Body and cylinder of a 64 mm pneumatic gripper, 1,500 a year. Depths in mm from its front face.

- Three jaws slide 6 outward at 90°, 210° and 330°: neck 9.7 wide, flange 16.74 wide from depth 5.33 to 13.27.
- A wedge on the axis moves 7.15 forward: 13.94 rod; arms 7 wide, reaching 17.5 out and 16 deep.
- A 44.8 piston stops at depth 19. A spring, 22.2 inside, starts there.
- A cover closes the rear at depth 36: 44.9 spigot, 3.5 long, 1.5 gasket. Nine M3 screws hold it on a 55 circle, at 0°, 60°, 106°, 134°, 170°, 210°, 250°, 286° and 314°.
- A plate covers the middle of the front: three M2.5 screws on a 19 circle at 30°, 150° and 270°.
- On a 56 circle: M5 cap screws from the front at 30°, 150° and 270°; 4 mm pins at 120° and 300°.
- On a 35 circle at 30°, 150° and 270°: 7.7 guide bores, 15 deep.
- 4 mm switches, 28 out, look at the jaws at 90° and 330° from behind.
- Two M5 side ports. The air can also come through the cover, 26 out: closing at 45°, opening at 15°.

Air reaches 6.5 bar; each jaw tilts with 19 N·m. The whole gripper may weigh 600 g.

The mass limit points to aluminium, and the sliding jaws to a hard surface: 7075-T6, turned and milled from bar, then hard anodised. The jaws run directly in T-slots 10 and 16.8 wide.

The cylinder is 45. The bolt holes begin 25.25 from the axis, which leaves 2.75 of wall. The bolt-head pockets come in to 23, so they end at depth 17, short of the cylinder's floor at 19.

A boss 21 across stands on that floor and reaches depth 29.5. It guides the rod, holds its seal and centres the spring, all in length that the cylinder has anyway. Rod bore and cylinder are fine-bored in one chucking, so they share an axis.

Closing air enters at the floor's corner. The piston covers the opening port, so a 2.5 duct takes that air to the rear face. The gasket lies in a recess 1.15 deep, and outside it the cover rests on metal. Each switch bore runs from the rear into the slot's floor.

The part in build123d (millimetres):

```python
"""Housing."""

from math import cos, radians, sin, sqrt, tan
from build123d import *

JAW_ANGLES = (90, 210, 330)
BOLT_ANGLES = tuple(a - 60 for a in JAW_ANGLES)
TAP_DRILL = {2: 1.6, 2.5: 2.05, 3: 2.5, 4: 3.3, 5: 4.2, 6: 5}
DRILL_POINT = 140
PIN_DRILL = 3.8
PIN_PRESS_D = 3.98
EDGE, LEAD_CHAMFER = 0.2, 0.3
BODY_D, BODY_H, RIM_CHAMFER = 64, 36, 0.5
FACET_R, FACET_ANGLE, FACET_CHAMFER = 21.5, 33, 0.3
BOLT_R, BOLT_D, POCKET_W, POCKET_DEPTH, POCKET_FILLET = 28, 5.5, 10, 17, 0.5  # for ISO 4762 M5
STAR_R, STAR_D, STAR_CHAMFER = 17.5, 7.7, 0.2  # guide bores of the optional pusher star
STAR_DEPTH = 15
LOCK_D, LOCK_DEPTH, LOCK_FLOOR, LOCK_M, LOCK_CHAMFER = 6, 5, 17.5, 3, 0.4  # locking thread of each star bore
LOCK_SIDE, LOCK_ALONG = STAR_R * sin(radians(60)), STAR_R * cos(radians(60))
NECK_W, TEE_W, TEE_TOP, TEE_FLOOR, MOUTH_CHAMFER = 10, 16.8, 5.3, 13.3, 0.3
GREASE_D, GREASE_DEPTH = 3, 10.5  # channel in one flank of each T-slot
GREASE_END = 24
WELL_D, WELL_DEPTH, WELL_ARM_W, WELL_ARM_R = 14.5, 16.3, 8.4, 15.5  # room for the wedge
ROD_BORE, ROD_GROOVE_D, ROD_GROOVE_W, ROD_SEAL_DEPTH = 14, 17, 2.1, 27.2
GUIDE_D, GUIDE_END, GUIDE_CHAMFER = 21, 29.5, 0.8  # a boss on the bore's floor guides the rod, carries its seal and centres the spring
BORE_D, BORE_FLOOR, BORE_FILLET = 45, 19, 0.5
LEAD_IN, LEAD_ANGLE = 1.2, 20  # where a seal is pushed on or in
LEAD_RISE = LEAD_IN * tan(radians(LEAD_ANGLE))
GASKET_GAP, GASKET_ROOM = 1.15, 0.25  # depth of the gasket's recess, and room beside it; outside it the cover lies on metal, under every screw and bolt
GASKET_SEAT = BODY_H - GASKET_GAP
CLOSE_PORT, OPEN_PORT = (45, 20.3), (15, 30.5)  # angle, depth
PORT_M, PORT_SPOT_D, PORT_SPOT_R = 5, 8.8, 31
PORT_THREAD, PORT_DRILL, PORT_WAY_D, PORT_WAY_DEPTH, PORT_WAY_PAST = 4.5, 6.2, 2.5, 19.6, 1.5
DUCT_R, DUCT_D = 26, 2.5  # to the direct ports in the mounting face
DUCT_ANGLES = (CLOSE_PORT[0], OPEN_PORT[0])
CHANNEL_W = 3
SWITCH_ANGLES = (JAW_ANGLES[0], JAW_ANGLES[2])
CABLE_SLOT_W = 6.6
CABLE_SLOT_DEPTH = 26.8
SWITCH_R, SWITCH_D, CABLE_SLOT_R = 28, 4.1, 28.9
CLAMP_D, CLAMP_DEPTH = 4.8, 20.5
FEATHER_D, FEATHER_SIDE = 3, 10.8  # blunts the knife edge where the clamp's counterbore runs out
CLAMP_FLOOR = 6
CLAMP_M = 3
CLIP_M, CLIP_SIDE, CLIP_DEPTH = 3, 8, 21
CLIP_THREAD, CLIP_DRILL = 4.5, 5.5
CLIP_MOUTH = sqrt((BODY_D / 2) ** 2 - CLIP_SIDE**2)
GASKET_BORE = 46
GASKET_WEB = 1.5
GASKET_FILLET = 1
SCREW_R = 27.5
SCREW_M = 3
SCREW_THREAD, SCREW_DRILL = 7, 8.5
SCREW_ANGLES = tuple((BOLT_ANGLES[0] + a) % 360 for a in (30, 76, 104, 140, 180, -140, -104, -76, -30))
DOWEL_ANGLES = (120, 300)
DOWEL_IN = 7
PLATE_SCREW_R = 9.5
PLATE_M = 2.5
PLATE_THREAD = 6.3
PLATE_DRILL = 7.3
PAST = 40  # a cut that runs right out of the piece
FROM_BELOW, FROM_ABOVE = (Align.CENTER, Align.CENTER, Align.MIN), (Align.CENTER, Align.CENTER, Align.MAX)


def polar(r, angle, z=0):
    return Vector(r * cos(radians(angle)), r * sin(radians(angle)), z)


def point_length(d):
    return d / 2 / tan(radians(DRILL_POINT / 2))


def side_plane(angle, out, depth, side=0):
    """Looks outward at this angle; its x runs anticlockwise round the body and its y toward the jaw face."""
    return Plane(polar(out, angle, -depth) + polar(side, angle + 90), x_dir=polar(1, angle + 90), z_dir=polar(1, angle))


def facet_plane(angle):
    return Plane(polar(FACET_R, angle), x_dir=polar(1, angle + 90), z_dir=polar(cos(radians(FACET_ANGLE)), angle, sin(radians(FACET_ANGLE))))


def half_section(points):
    """The (radius, z) outline of a turned shape."""
    with BuildSketch(Plane.XZ) as section:
        with BuildLine():
            Polyline(*points, close=True)
        make_face()
    return section.sketch


def drilled(*steps, mouth=EDGE, above=0, flat=False):
    """The room of a hole below z = 0: (diameter, depth) steps, a countersunk mouth and the drill's point."""
    r = steps[0][0] / 2
    points, top = [(0, above), (r + mouth + above, above)], mouth
    for d, depth in steps:
        points += [(d / 2, -top), (d / 2, -depth)]
        top = depth
    points.append((0, -top - (0 if flat else point_length(steps[-1][0]))))
    with BuildPart() as hole:
        revolve(half_section(list(dict.fromkeys(points))), Axis.Z)
    return hole.part


def tapped(m, thread, drill, **more):
    return drilled((m, thread), (TAP_DRILL[m], drill), **more)


def open_slot(r, width):
    """A slot along x that is round about radius r and open at the rim."""
    with BuildSketch() as slot:
        with Locations((r + PAST / 2, 0)):
            SlotCenterToCenter(PAST, width)
    return slot.sketch


def off_axis(point, axis):
    return (point - axis.position).cross(axis.direction).length


def facet_edges(part, angle):
    """The edges of one facet round its bolt pocket, and round the counterbore that scoops it."""
    plane, lock = facet_plane(angle), side_plane(angle - 60, LOCK_FLOOR, LOCK_DEPTH, LOCK_SIDE)
    facet = part.faces().filter_by(lambda f: f.geom_type == GeomType.PLANE and f.normal_at().dot(plane.z_dir) > 0.9999).sort_by(SortBy.AREA)[-1]
    on_facet = [(edge, plane.to_local_coords(edge @ 0.5)) for edge in facet.edges()]
    pocket = [edge for edge, p in on_facet if abs(p.X) < POCKET_W / 2 + 0.01 and p.Y < -0.5]
    scoop = [edge for edge in facet.edges() if off_axis(edge @ 0.5, Axis(lock.origin, lock.z_dir)) < LOCK_D / 2 + 0.01]
    return pocket, scoop


def bolt_pocket():
    with BuildPart() as pocket:
        extrude(Pos(0, 0, -POCKET_DEPTH) * open_slot(BOLT_R, POCKET_W), PAST)
        fillet(pocket.edges().group_by(Axis.Z)[0], POCKET_FILLET)
    return pocket.part


def gasket_outline(room=0):
    """A disc with an ear round each air duct."""
    with BuildSketch() as outline:
        Circle(GASKET_BORE / 2 + GASKET_WEB + room)
        for a in DUCT_ANGLES:
            with Locations(polar(DUCT_R / 2, a)):
                SlotCenterToCenter(DUCT_R, CHANNEL_W + 2 * (GASKET_WEB + room), rotation=a)
        fillet(outline.vertices().filter_by(lambda v: abs(Vector(v).length - GASKET_BORE / 2 - GASKET_WEB - room) < 0.01 and v.Y > 0.01), GASKET_FILLET - room)
    return outline.sketch


pocket, recess = bolt_pocket(), gasket_outline(GASKET_ROOM)
with BuildPart() as housing:
    # Round body with three facets
    Cylinder(BODY_D / 2, BODY_H, align=FROM_ABOVE, rotation=(0, 0, JAW_ANGLES[0]))
    for a in BOLT_ANGLES:
        split(bisect_by=facet_plane(a), keep=Keep.BOTTOM)
    chamfer(housing.edges().filter_by(lambda e: e.geom_type != GeomType.LINE and e.center().Z > -BODY_H / 2), RIM_CHAMFER)
    chamfer(housing.edges().sort_by(Axis.Z)[0], EDGE)

    # Bolt pockets, and the counterbores of the star's locking threads
    for a in BOLT_ANGLES:
        add(Rot(0, 0, a) * pocket, mode=Mode.SUBTRACT)
    for a in JAW_ANGLES:
        with Locations(side_plane(a, LOCK_FLOOR, LOCK_DEPTH, LOCK_SIDE)):
            Cylinder(LOCK_D / 2, PAST, align=FROM_BELOW, rotation=(0, 0, 45), mode=Mode.SUBTRACT)
    for a in BOLT_ANGLES:
        chamfer(facet_edges(housing.part, a)[0], FACET_CHAMFER)
        chamfer(facet_edges(housing.part, a)[1], LOCK_CHAMFER)

    # The wedge's well, the rod's guide with its seal groove, the cylinder bore and the gasket's recess
    groove_front, groove_rear = -ROD_SEAL_DEPTH + ROD_GROOVE_W / 2, -ROD_SEAL_DEPTH - ROD_GROOVE_W / 2
    revolve(half_section([
        (0, 0), (WELL_D / 2, 0), (WELL_D / 2, -WELL_DEPTH), (ROD_BORE / 2, -WELL_DEPTH - (WELL_D - ROD_BORE) / 2),
        (ROD_BORE / 2, groove_front), (ROD_GROOVE_D / 2, groove_front), (ROD_GROOVE_D / 2, groove_rear), (ROD_BORE / 2, groove_rear),
        (ROD_BORE / 2, -GUIDE_END + LEAD_CHAMFER), (ROD_BORE / 2 + LEAD_CHAMFER, -GUIDE_END),
        (GUIDE_D / 2 - GUIDE_CHAMFER, -GUIDE_END), (GUIDE_D / 2, -GUIDE_END + GUIDE_CHAMFER), (GUIDE_D / 2, -BORE_FLOOR),
        (BORE_D / 2, -BORE_FLOOR), (BORE_D / 2, -GASKET_SEAT + LEAD_IN), (BORE_D / 2 + LEAD_RISE, -GASKET_SEAT), (0, -GASKET_SEAT),
    ]), Axis.Z, mode=Mode.SUBTRACT)
    fillet(housing.edges().filter_by(GeomType.CIRCLE).filter_by_position(Axis.Z, -BORE_FLOOR - 0.01, -BORE_FLOOR + 0.01), BORE_FILLET)
    extrude(Pos(0, 0, -GASKET_SEAT) * recess, PAST, dir=(0, 0, -1), mode=Mode.SUBTRACT)

    # T-slots
    for a in JAW_ANGLES:
        with BuildSketch(side_plane(a, 0, 0)):
            with Locations((0, -TEE_TOP)):
                Rectangle(NECK_W, PAST, align=(Align.CENTER, Align.MIN))
                Rectangle(TEE_W, TEE_FLOOR - TEE_TOP, align=(Align.CENTER, Align.MAX))
            Polygon((-NECK_W / 2, -EDGE), (NECK_W / 2, -EDGE), (NECK_W / 2 + EDGE, 0), (-NECK_W / 2 - EDGE, 0), align=None)
        extrude(amount=PAST, mode=Mode.SUBTRACT)
        with BuildSketch(Plane.XY.offset(-WELL_DEPTH)):
            with Locations(polar(WELL_ARM_R / 2, a)):
                SlotCenterToCenter(WELL_ARM_R, WELL_ARM_W, rotation=a)
        extrude(amount=PAST, mode=Mode.SUBTRACT)
        with Locations(side_plane(a, GREASE_END, GREASE_DEPTH, TEE_W / 2)):
            Cylinder(GREASE_D / 2, PAST, align=FROM_BELOW, rotation=(0, 0, 180), mode=Mode.SUBTRACT)
    chamfer(housing.edges().filter_by(GeomType.CIRCLE).filter_by_position(Axis.Z, -TEE_FLOOR - 0.01, -TEE_FLOOR + 0.01)
            .filter_by(lambda e: abs(e.radius - BODY_D / 2) < 0.01), MOUTH_CHAMFER)

    # Holes from the front
    for a in BOLT_ANGLES:
        with Locations(polar(BOLT_R, a, -POCKET_DEPTH)):
            add(drilled((BOLT_D, BODY_H)), mode=Mode.SUBTRACT)
        with Locations(polar(STAR_R, a)):
            add(drilled((STAR_D, STAR_DEPTH), mouth=STAR_CHAMFER), mode=Mode.SUBTRACT)
        with Locations(polar(PLATE_SCREW_R, a)):
            add(tapped(PLATE_M, PLATE_THREAD, PLATE_DRILL, mouth=0), mode=Mode.SUBTRACT)

    # Holes from the side
    for a in JAW_ANGLES:
        with Locations(side_plane(a, LOCK_FLOOR, LOCK_DEPTH, LOCK_SIDE)):
            Cylinder(LOCK_M / 2, LOCK_FLOOR - LOCK_ALONG, align=FROM_ABOVE, mode=Mode.SUBTRACT)
    for a in SWITCH_ANGLES:
        with Locations(side_plane(a - 90, CLAMP_FLOOR, CLAMP_DEPTH, SWITCH_R)):
            Cylinder(CLAMP_D / 2, PAST, align=FROM_BELOW, mode=Mode.SUBTRACT)
            Cylinder(CLAMP_M / 2, CLAMP_FLOOR, align=FROM_ABOVE, mode=Mode.SUBTRACT)
        with Locations(side_plane(a, SWITCH_R + CLAMP_D / 4, CLAMP_DEPTH, -FEATHER_SIDE)):
            Cylinder(FEATHER_D / 2, PAST, align=FROM_BELOW, mode=Mode.SUBTRACT)
        with Locations(side_plane(a, CLIP_MOUTH, CLIP_DEPTH, CLIP_SIDE)):
            add(tapped(CLIP_M, CLIP_THREAD, CLIP_DRILL, above=1), mode=Mode.SUBTRACT)
    for a, depth in (CLOSE_PORT, OPEN_PORT):
        with Locations(side_plane(a, PORT_SPOT_R, depth)):
            Cylinder(PORT_SPOT_D / 2, PAST, align=FROM_BELOW, mode=Mode.SUBTRACT)
            add(tapped(PORT_M, PORT_THREAD, PORT_DRILL, mouth=0, flat=True), mode=Mode.SUBTRACT)
    with Locations(side_plane(CLOSE_PORT[0], PORT_SPOT_R, PORT_WAY_DEPTH)):
        add(drilled((PORT_WAY_D, PORT_SPOT_R - BORE_D / 2 + PORT_WAY_PAST), mouth=0), mode=Mode.SUBTRACT)

    # Holes and slots from the rear
    rear = lambda r, a: Plane(polar(r, a, -BODY_H), z_dir=(0, 0, -1))
    with Locations(*[rear(SCREW_R, a) for a in SCREW_ANGLES]):
        add(tapped(SCREW_M, SCREW_THREAD, SCREW_DRILL, mouth=0), mode=Mode.SUBTRACT)
    with Locations(*[rear(BOLT_R, a) for a in DOWEL_ANGLES]):
        add(drilled((PIN_PRESS_D, DOWEL_IN), (PIN_DRILL, DOWEL_IN + 1), mouth=LEAD_CHAMFER), mode=Mode.SUBTRACT)
    for a, depth in (CLOSE_PORT, OPEN_PORT):
        with Locations(rear(DUCT_R, a)):
            add(drilled((DUCT_D, BODY_H - depth), mouth=0), mode=Mode.SUBTRACT)
    for a in SWITCH_ANGLES:
        extrude(Pos(0, 0, -CABLE_SLOT_DEPTH) * Rot(0, 0, a) * open_slot(CABLE_SLOT_R, CABLE_SLOT_W), -PAST, mode=Mode.SUBTRACT)
        with Locations(rear(SWITCH_R, a)):
            Cylinder(SWITCH_D / 2, BODY_H - TEE_FLOOR, align=FROM_ABOVE, mode=Mode.SUBTRACT)

result = housing.part
```
